- When a stacker's inner mast is down, its rollers hold it only near the foot, and the top can sway 1.9 mm. A bronze pad near the top limits this against the fixed column. The part wanted here carries that pad.
- Datum: underside of the mast's top plate, which is 31.75 mm thick. Its vertical rear edge, 100 mm long, is the only place to fix to.
- Pad: 38.1 mm wide, from 46 to 117 mm below the datum, with its back in line with that rear edge and its middle 43 mm from the edge's outer end. It has two M6 threads, 60 and 95 mm below the datum.
- Load: 0.25 kN rearward on the pad, from braking with empty forks.
- 200 a year; indoors.

The pad hangs below the plate and its back is in line with the plate's edge, so a flat piece welded upright against that edge reaches it without a bend. I laser-cut it from 9.5 mm S355.

It is 85 mm wide and centred on the pad, which keeps it within the 100 mm edge, with 0.5 mm to spare at the outer end. It overlaps the edge by 25.75 mm and stops 6 mm short of the top, which leaves a step for a fillet weld. A second fillet must run in the corner under the plate, since the force pulls the piece off the edge there and would bend the upper weld open at its root. The lower one then takes 250 × (109 + 25.75) / 25.75 = 1.3 kN, which is 9 MPa in a 4 mm fillet only 50 mm long. Below, it runs to 140 mm under the datum, past the pad's foot, with its lower corners cut off.

Two holes of 6.6 mm take the pad's screws from behind, so a worn pad comes off without touching the weld.

At worst the force acts near the pad's foot, some 109 mm down: 250 × 109 / (85 × 9.5² / 6) = 21 MPa. Stiffness matters more than strength here.

The part in CadQuery (millimetres):

```python
"""Tie gusset: x across, y up from the floor, z toward the pad. The datum, the underside of the mast's top plate, is at y = 1890."""

import cadquery as cq

T10 = 9.53
T32 = 31.75
CLEAR = {3: 3.4, 4: 4.5, 5: 5.5, 6: 6.6, 8: 9, 10: 11, 12: 13.5, 16: 17.5}  # ISO 273 medium
INNER_TOP = 1890
PAD_SCREWS = (1795, 1830)
GUSSET_Y = (250, 335)
GUSSET_Z = 1750


def mirrored(half):
    """A whole outline from the half that lies at positive u."""
    return [*half, *((-u, v) for u, v in reversed(half))]


half = (GUSSET_Y[1] - GUSSET_Y[0]) / 2
gusset = (
    cq.Workplane("XY")
    .polyline(mirrored([(half - 15, GUSSET_Z), (half, GUSSET_Z + 25), (half, INNER_TOP + T32 - 6)]))
    .close()
    .pushPoints([(0, z) for z in PAD_SCREWS])
    .circle(CLEAR[6] / 2)
    .extrude(T10)
)

result = gusset
```
